We need a firm seat for air equipment on top of the machine's spine, a stainless 304 tube 100 mm wide and 50 mm high with 3 mm walls. Its top is flat over 92 mm, between 4 mm corner radii.

Two places need one, 270 mm apart along the spine. One carries a hose coupling with a foot 92 x 40 mm, the other a valve manifold. Both are held by two M8 screws, 38 mm each side of the centreline, which reach 8 and 9 mm below the seat. They must come off for repair.

Worst load: an operator leans with 300 N on a valve 232 mm to one side of the centreline. The place is wet. We need 12 a year.

The spine's 3 mm wall would hold barely two and a half turns of an M8 thread. A separate plate 10 mm thick gives the 9 mm screw its full length and stops it short of the tube.

The leaning load tips the manifold about the pad's edge, 46 mm out. The far screw then takes 300 x 186 / 84 = 664 N, which is light for M8 in steel.

I use stainless 304, the same as the spine, so that it can be welded on all round. The plate is 92 mm wide to cover the whole flat, and 40 mm long to match the coupling's foot. Its corners are rounded to 5 mm. The outline is laser-cut, and the two through holes are drilled and tapped M8.

The model, in build123d:

```python
"""Mounting pad."""

from build123d import *

FLANGE_R = 5
PAD_W, PAD_L, PAD_T, PAD_SCREWS = 92, 40, 10, [(-38, 0), (38, 0)]
UP = (Align.CENTER, Align.CENTER, Align.MIN)


def level(points, z):
    return [(x, y, z) for x, y in points]


def drill(points, way, d, depth):
    """Plain holes that enter at the points and run the given way."""
    with Locations(*[Plane(p, z_dir=way) for p in points]):
        Cylinder(d / 2, depth, align=UP, mode=Mode.SUBTRACT)


with BuildPart() as pad:
    with BuildSketch():
        RectangleRounded(PAD_W, PAD_L, FLANGE_R)
    extrude(amount=PAD_T)
    drill(level(PAD_SCREWS, 0), (0, 0, 1), 8, PAD_T)

result = pad.part
```
